This is the link between the roll joint and the wrist of a welding robot, 1,000 a year, and it carries about 130 N m of bending at its root, acceleration included, among spatter and dust. With the wrist centre as datum, x forward along the roll axis and y along the wrist axis, it mates at x = −403 with a hub of 85 mm diameter that enters 5 mm, has six M6 threads on a 62 mm circle and a 5 mm dowel at 31 mm radius, and passes a 35 mm cable tube; at y = −94 it seats an 80 mm reducer with eight M3 screws on a 73 mm circle. It also houses that reducer's motor (60 mm square, 82 mm long, axis parallel to y at x = −347.9) and their 6 mm belt, while a 22 mm torch cable bows out along the roll axis and, within 200 mm of the wrist centre, nothing may pass y = −65 toward that axis but the wrist's stop pad, 22 mm across with an M6 stud, at x = −84. The motor hangs from a 4 mm plate with four M4 screws. Two lead sockets take an M3 screw each, and a guide with two M3 screws takes the lead of the torch's turning motor along the belt and into the hollow reducer. At both joints a 6 mm gauge key finds the zero in a notch.

The torch cable owns the roll axis, so the structure has to stand beside it. The forearm starts as a 112 mm neck round the axis and bends into a hollow beam that runs from about 75 to 131 mm to one side. Such a shape, with a motor room and a belt tunnel inside, suits a sand casting in A356 round a core, milled at the joints.

The beam is about 88 mm high at mid-length, with walls of 7 to 8 mm above and below the belt. Counting only those two walls, 56 × 7 mm each, bending stress is 130,000 × 44 / 1.29 million = 4.4 MPa up and down. The roll joint also turns the beam so that the same load bends it sideways, across its 56 mm: 130,000 × 28 / 205,000 = 18 MPa, still little for A356. Stiffness and sound casting set the walls, not strength.

The motor lies crosswise in the wide root, on two milled ledges. A window in the outer face, with eight M4 threads round it, gives access to motor and belt. The tip is closed, so the belt goes in through the 80 mm reducer bore. The six hub screws go in from the front through deep 11 mm counterbores.

The model, in FreeCAD:

```python
"""Forearm, with its origin at the wrist centre. J4 is the roll joint, J5 the wrist, J6 the joint that turns the torch."""

import math
import FreeCAD as App
import Part
from FreeCAD import Vector

DRAFT = 1.5  # sand castings
STOCK = 3  # left on cast faces that are machined
LEAD = 0.5  # lead-in chamfer of bores and spigots
ZERO_KEY = 6
PITCH = {3: 0.5, 4: 0.7, 6: 1}
CLEAR = {3: 3.4, 6: 6.6}
WAYS = {"+X": Vector(1, 0, 0), "-X": Vector(-1, 0, 0), "+Y": Vector(0, 1, 0), "-Y": Vector(0, -1, 0), "+Z": Vector(0, 0, 1)}


def along(way, origin=(0, 0, 0)):
    """The place of a round piece whose own z points that way."""
    x_dir = Vector(0, 1, 0) if way[1] == "X" else Vector(1, 0, 0)
    z_dir = WAYS[way]
    return App.Placement(Vector(*origin), App.Rotation(x_dir, z_dir.cross(x_dir), z_dir, "ZXY"))


def spot(place, point=(0, 0, 0)):
    return tuple(round(v, 4) for v in place.multVec(Vector(*point)))


def polar(r, angle):
    return r * math.cos(math.radians(angle)), r * math.sin(math.radians(angle))


def bolt_circle(count, d, way="+Z", centre=(0, 0, 0), start=0):
    return [spot(along(way, centre), polar(d / 2, start + 360 * k / count)) for k in range(count)]


def at_level(axis, level, points):
    """Points of a sketch across that axis, or points in space, brought to one level."""
    k = "XYZ".index(axis)
    return [(*p[:k], level, *p[k + len(p) - 2:]) for p in points]


def grid(us, vs):
    return [(u, v) for u in us for v in vs]


def rectangle(u0, u1, v0, v1, r=0):
    return [(u0, v0, r), (u1, v0, r), (u1, v1, r), (u0, v1, r)]


def wrap(circles):
    """The outline that runs anticlockwise round circles (u, v, r); a negative r is a hollow corner."""
    normals = [math.atan2(b[1] - a[1], b[0] - a[0]) - math.acos((a[2] - b[2]) / math.dist(a[:2], b[:2])) for a, b in zip(circles, [*circles[1:], circles[0]])]
    rim = lambda c, angle: Vector(c[0] + c[2] * math.cos(angle), c[1] + c[2] * math.sin(angle), 0)
    edges = []
    for k, c in enumerate(circles):
        arrive, leave = normals[k - 1], normals[k]
        if c[2]:
            turn = (leave - arrive) % math.tau if c[2] > 0 else -((arrive - leave) % math.tau)
            edges.append(Part.Arc(rim(c, arrive), rim(c, arrive + turn / 2), rim(c, leave)).toShape())
        edges.append(Part.LineSegment(rim(c, leave), rim(circles[(k + 1) % len(circles)], leave)).toShape())
    return Part.Face(Part.Wire(edges))


def rounded(corners):
    """The outline through corners (u, v, radius), anticlockwise."""
    circles = []
    for k, (u, v, r) in enumerate(corners):
        back, on = ((Vector(*c[:2]) - Vector(u, v)).normalize() for c in (corners[k - 1], corners[(k + 1) % len(corners)]))
        turn = on.cross(back).z
        centre = Vector(u, v) + (back + on) * (r / abs(turn) if r else 0)
        circles.append((centre.x, centre.y, math.copysign(r, turn)))
    return wrap(circles)


def prism(outline, low, high, edge=0):
    """An outline (x, z) drawn across the y axis, from low to high, with both rims rounded."""
    height = high - low
    solid = outline.extrude(Vector(0, 0, height))
    if edge:
        rims = [e for e in solid.Edges if abs(e.CenterOfMass.z - height / 2) > height / 2 - 1e-4]
        solid = solid.makeFillet(edge, rims)
    return solid.transformed(along("-Y", (0, high, 0)).toMatrix())


def block(x0, x1, y0, y1, z0, z1, r=0):
    solid = Part.makeBox(x1 - x0, y1 - y0, z1 - z0, Vector(x0, y0, z0))
    return solid.makeFillet(r, solid.Edges) if r else solid


def rod(way, origin, d, length):
    return Part.makeCylinder(d / 2, length).transformed(along(way, origin).toMatrix())


def tapered(u0, u1, v0, v1, r, height, edge):
    """One half of a pattern: it rises from the parting with draft, and its top edge is rounded."""
    inset = height * SLOPE
    foot = rounded(rectangle(u0, u1, v0, v1, r)).OuterWire
    top = rounded(rectangle(u0 + inset, u1 - inset, v0 + inset, v1 - inset, r - inset)).OuterWire
    solid = Part.makeLoft([foot, top.translated(Vector(0, 0, height))], True, True)
    return solid.makeFillet(edge, [e for e in solid.Edges if e.CenterOfMass.z > height - 1e-4])


def turned(profile):
    """A round body about z from its profile (diameter, z), rising."""
    points = [Vector(d / 2, 0, z) for d, z in [*profile, (0, profile[-1][1]), (0, profile[0][1])]]
    return Part.Face(Part.makePolygon([*points, points[0]])).revolve(Vector(0, 0, 0), Vector(0, 0, 1), 360)


def even(rows, step):
    """Rows at even steps, on curves that pass through the given ones and never overshoot them."""
    steps = [math.hypot(b[0] - a[0], max(abs(v - u) for u, v in zip(a[1:5], b[1:5]))) for a, b in zip(rows, rows[1:])]
    rates = [[(v - u) / h for u, v in zip(a, b)] for a, b, h in zip(rows, rows[1:], steps)]
    slopes = [rates[0], *([2 * p * q / (p + q) if p * q > 0 else 0 for p, q in zip(a, b)] for a, b in zip(rates, rates[1:])), rates[-1]]
    out, count = [], round(sum(steps) / step)
    for i in range(count + 1):
        s, k = i * sum(steps) / count, 0
        while k < len(steps) - 1 and s > steps[k]:
            s, k = s - steps[k], k + 1
        t, h = s / steps[k], steps[k]
        out.append([(1 + 2 * t) * (1 - t) ** 2 * a + t * (1 - t) ** 2 * h * p + t * t * (3 - 2 * t) * b + t * t * (t - 1) * h * q
                    for a, b, p, q in zip(rows[k], rows[k + 1], slopes[k], slopes[k + 1])])
    return out


def barrel(centre, r, angles, y0, y1, r0, r1):
    """Rows that follow a joint's round end."""
    return [(centre + polar(r, a)[0], y0, y1, -polar(r, a)[1], polar(r, a)[1], r0, r1) for a in angles]


def soft(arc):
    """A Bezier curve in place of a corner's arc."""
    start, end = arc.valueAt(arc.FirstParameter), arc.valueAt(arc.LastParameter)
    reach = arc.Length * 0.35
    curve = Part.BezierCurve()
    curve.setPoles([start, start + arc.tangentAt(arc.FirstParameter) * reach, end - arc.tangentAt(arc.LastParameter) * reach, end])
    return curve.toShape()


def lofted(rows, step):
    """A cast limb along x, parted at z = 0, through rows (x, y0, y1, z0, z1, radius at y0, radius at y1)."""
    sections = []
    for x, y0, y1, z0, z1, r0, r1 in even(rows, step):
        r0, r1 = (min(r, 0.85 * z1, -0.85 * z0) for r in (r0, r1))
        corners = [(y0, 0, 0), (y0 - SLOPE * z0, z0, r0), (y1 + SLOPE * z0, z0, r1), (y1, 0, 0), (y1 - SLOPE * z1, z1, r1), (y0 + SLOPE * z1, z1, r0)]
        edges = [soft(e) if isinstance(e.Curve, Part.Circle) else e for e in rounded(corners).Edges]
        sections.append(Part.Wire(edges).transformed(along("+X", (x, 0, 0)).toMatrix()))
    return Part.makeLoft(sections, True, False, False, 8)


def holes(way, points, d, depth, core=0, drilled=0):
    """Drilled from points on the face. A blind hole has a core that is drilled deeper."""
    profile = [(d, -depth - (0 if core else 0.5)), (d, 0.5)]
    if core:
        profile = [(core, -drilled), (core, -depth), *profile]
    return [turned(profile).transformed(along(way, p).toMatrix()) for p in points]


def tapped(way, points, d, depth, blind=True):
    """A blind thread is drilled three pitches deeper."""
    if not blind:
        return holes(way, points, d, depth)
    return holes(way, points, d, depth, round(d - PITCH[d] + 0.01, 1), depth + 3 * PITCH[d])


def seat(way, points, d, height, fit=False):
    """A round face or bore, by the middle of its floor. fit: bored to H7, with a lead-in."""
    mouth = [(d, height - LEAD), (d + 2 * LEAD, height)] if fit else [(d, height)]
    return [turned([(d, 0), *mouth]).transformed(along(way, p).toMatrix()) for p in points]


def zero_notch(way, centre, angle, floor, rim, height):
    """Runs in from the rim toward a joint's axis, as far as the radius floor."""
    ends = [(*polar(r, angle), ZERO_KEY / 2) for r in (rim + ZERO_KEY, floor + ZERO_KEY / 2)]
    return wrap(ends).extrude(Vector(0, 0, height)).transformed(along(way, centre).toMatrix())


FOREARM_LENGTH = 650
PAD_D = 22
SLOPE = math.tan(math.radians(DRAFT))
BELT_PITCH = 3
BELT_CORD = 0.38


def tip(teeth):
    return round(teeth * BELT_PITCH / math.pi - 2 * BELT_CORD, 2)


def centres(belt, small, large):
    """Shaft distance of two pulleys in a belt of that length."""
    straight, step = belt - BELT_PITCH * (small + large) / 2, tip(large) - tip(small)
    return round((straight + math.sqrt(straight ** 2 - 2 * step ** 2)) / 4, 1)


J5_DRIVER, J5_DRIVEN = 28, 48  # teeth
J5_CENTRES = centres(810, J5_DRIVER, J5_DRIVEN)
J4_SEAT = 160
J4_BODY = 28
J4_FLANGE = 15
J4_OUTPUT = J4_SEAT + J4_BODY + 1 + J4_FLANGE
J4_SEAL = (85, 105, 10)
HUB_LENGTH = 43
HUB_CIRCLE = 62
HUB_DOWEL = polar(HUB_CIRCLE / 2, 0)
FOREARM_ROOT = J4_OUTPUT + HUB_LENGTH - FOREARM_LENGTH
FOREARM_BACK, NECK_D, FOREARM_SIDE, FOREARM_FACE = -391, 112, -131, -65
FOREARM_ROWS = [  # along x: outer, inner, bottom, top, edge radii
    (-400, -135, 62, -60, 60, 8, 50),
    (-376, -135, 52, -60, 60, 8, 48),
    (-340, -135, 14, -60, 60, 8, 30),
    (-300, -135, -30, -60, 60, 8, 14),
    (-265, -135, -53, -57, 57, 8, 12),
    (-232, -135, -64, -50, 50, 9, 12),
    (-180, -135, -72, -44, 44, 10, 12),
    (-110, -135, -72, -43, 43, 11, 12),
    (-55, -135, -63, -46, 46, 16, 8),
    *barrel(0, 49, (90, 65, 45, 28, 12), -135, -62, 20, 4),
]
FOREARM_ROOM = [
    (-380, -120, -46, -52, 52, 5, 8),
    (-320, -120, -52, -52, 52, 5, 8),
    (-290, -120, -59, -51, 51, 5, 8),
    (-250, -120, -75, -46, 46, 5, 8),
    (-190, -120, -85, -37, 37, 5, 8),
    (-110, -120, -83, -35, 35, 5, 8),
    (-54, -120, -83, -35, 35, 5, 8),
]
CABLE_SCOOP = [(-323, 19), (-292, 46), (-250, 66), (-190, 77), (-115, 69)]  # x, radius about J4
FOREARM_WINDOW = [(-381, -43, 6), (-292, -43, 20), (-240, -18, 20), (-112, -18, 10), (-112, 18, 10), (-240, 18, 20), (-292, 43, 20), (-381, 43, 6)]
FOREARM_SCREWS = [(x, s * z) for x, z in [(-380, 48.5), (-290, 48.5), (-222, 25), (-118, 25)] for s in (-1, 1)]
J5_MOTOR_FACE = -103
J5_BELT = -111
J5_SEAT = -94
TUNNEL_WALL = -128
J5_BODY_D = 80
J5_FIXED_CIRCLE = 73
SOCKET_EAR = (19, -10)
COUPLING_PAD, COUPLING_PAD_TOP = rectangle(-228, -184, -17, 17, 6), -91
FOREARM_COUPLINGS = [along("-Y", (x, COUPLING_PAD_TOP, z)) * App.Placement(Vector(0, 0, 0), App.Rotation(Vector(0, 0, 1), angle))
                     for x, z, angle in [(-211, 10, 0), (-201, -10, 180)]]  # J6, J5
GUIDE_ENDS = (-135, -15)
GUIDE_HALF = 11
BELT_SHELF = -120
GUIDE_SCREWS = at_level("Y", TUNNEL_WALL - 6, grid([-68], (-7, 7)))
TIP_PAD, TIP_PAD_TOP, BELT_PORT = (-21, 21, -81, -67, 3), 52, (-66, -114, 41)
PLATE_SLOTS = grid((-14, 14), (-37.5, 37.5))
J5_PAD = (-84, -71, 0)
HUB_SCREWS = bolt_circle(6, HUB_CIRCLE, "+X", (FOREARM_ROOT + 14, 0, 0), 30)
FOREARM_CUTS = [
    prism(rounded(rectangle(-405, -92, -72, 72, 12)), FOREARM_SIDE - 5, FOREARM_SIDE),  # cover face
    *tapped("-Y", at_level("Y", FOREARM_SIDE, FOREARM_SCREWS), 4, 8.5),  # cover screws
    prism(rounded(rectangle(-J5_CENTRES - 34, -J5_CENTRES + 34, -43.5, 43.5, 7)), FOREARM_SIDE, J5_MOTOR_FACE),  # motor ledges
    *tapped("-Y", [(x - J5_CENTRES, J5_MOTOR_FACE, z) for x, z in PLATE_SLOTS], 4, 10),  # motor plate screws
    *seat("+Y", [(0, FOREARM_FACE, 0)], 160, STOCK + 1),  # wrist face
    *seat("+Y", [(0, J5_SEAT, 0)], J5_BODY_D, FOREARM_FACE - J5_SEAT, True),  # reducer pilot
    *tapped("+Y", bolt_circle(8, J5_FIXED_CIRCLE, "+Y", (0, J5_SEAT, 0), 22.5), 3, 10),  # reducer screws
    *tapped("-Y", [spot(place, SOCKET_EAR) for place in FOREARM_COUPLINGS], 3, 7),  # socket screws
    *seat("+Y", [J5_PAD], PAD_D + 2, 8),  # pad seat
    *tapped("+Y", [J5_PAD], 6, 12),  # pad thread
    *seat("-X", [(FOREARM_ROOT - 5, 0, 0)], NECK_D + 6, STOCK + 1),  # neck face
    *seat("-X", [(FOREARM_ROOT, 0, 0)], J4_SEAL[0], 5, True),  # hub pilot
    *holes("-X", at_level("X", FOREARM_ROOT, HUB_SCREWS), CLEAR[6], HUB_SCREWS[0][0] - FOREARM_ROOT),  # hub screws
    *holes("-X", [(FOREARM_ROOT, *HUB_DOWEL)], 5, 7, 4.8, 8),  # dowel hole, reamed
    *seat("+X", HUB_SCREWS, 11, 88),  # counterbores
    *seat("-Y", GUIDE_SCREWS, 7, 2),  # guide screw faces
    *holes("-Y", GUIDE_SCREWS, CLEAR[3], 7),  # guide screws
    zero_notch("-X", (FOREARM_ROOT + 4, 0, 0), -90, NECK_D / 2 - 7, NECK_D / 2, 9),
    zero_notch("+Y", (0, FOREARM_FACE - 9, 0), -90, 44, TIP_PAD_TOP, 9),
    *tapped("+Z", at_level("Z", TIP_PAD_TOP, grid((-13, 13), [-74])), 4, 6),  # gauge screws
    *seat("+Z", [BELT_PORT], 16, 6),  # belt port face
    *tapped("+Z", [BELT_PORT], 6, 8, False),  # belt port, for a tension gauge
]


def forearm_body():
    back = [(-450, -80, 0), (FOREARM_BACK + 80 * SLOPE, -80, 0), (FOREARM_BACK, 0, 0), (FOREARM_BACK + 80 * SLOPE, 80, 0), (-450, 80, 0)]
    body = lofted(FOREARM_ROWS, 13).cut(prism(rounded(back), -150, 80))
    body = body.fuse(rod("+X", (FOREARM_ROOT - 5 - STOCK, 0, 0), NECK_D, 24))
    body = body.fuse(tapered(*TIP_PAD, 14, 1.5).translated(Vector(0, 0, TIP_PAD_TOP - 14)))
    return body.removeSplitter()


def forearm_room():
    points = [Vector(x, r, 0) for x, r in CABLE_SCOOP]
    spline = Part.BSplineCurve()
    spline.interpolate(points)
    sides = Part.makePolygon([points[-1], Vector(points[-1].x, 0, 0), Vector(FOREARM_ROOT - 10, 0, 0), Vector(FOREARM_ROOT - 10, points[0].y, 0), points[0]])
    scoop = Part.Face(Part.Wire([spline.toShape(), *sides.Edges])).revolve(Vector(0, 0, 0), Vector(1, 0, 0), 360)

    room = lofted(FOREARM_ROOM, 25)
    for side in (-1, 1):
        room = room.cut(block(-J5_CENTRES - 24, -J5_CENTRES + 24, J5_MOTOR_FACE - STOCK, -84, *sorted((side * 32, side * 62)), 4))  # motor ledges
    room = room.cut(prism(rounded(COUPLING_PAD), COUPLING_PAD_TOP, -70, 2))
    room = room.cut(turned([(18, -21), (26, 0)]).transformed(along("+Y", J5_PAD).toMatrix()))
    for piece in [
        block(-J5_CENTRES - 33, -J5_CENTRES + 33, -70, -38, -40, 40, 2.5),  # room for the motor's brake
        block(-J5_CENTRES - 34, -J5_CENTRES + 24, -60, -9, -26, 46, 2.5),  # and its encoder
        turned([(36, -398), (47, -386), (47, -376), (36, -368)]).transformed(along("+X").toMatrix()),  # where the leads leave the J4 tube
        prism(rounded(FOREARM_WINDOW), FOREARM_SIDE - 8, -112),
        block(GUIDE_ENDS[0], GUIDE_ENDS[1] + 0.5, TUNNEL_WALL, J5_BELT, -GUIDE_HALF - 0.5, GUIDE_HALF + 0.5),
        prism(wrap([(-70, 0, 25), (0, 0, 30)]), BELT_SHELF, -108, 2),  # belt tunnel
        prism(wrap([(GUIDE_ENDS[1] - 5, 0, 5), (0, 0, GUIDE_HALF)]), TUNNEL_WALL, J5_BELT),  # where the J6 motor's lead turns into the hollow J5 reducer
        rod("+Y", (0, -110, 0), 62, 52),
        scoop,
    ]:
        room = room.fuse(piece)
    return room.removeSplitter()


result = forearm_body().cut(forearm_room()).cut(FOREARM_CUTS).removeSplitter()
Part.show(result)
```
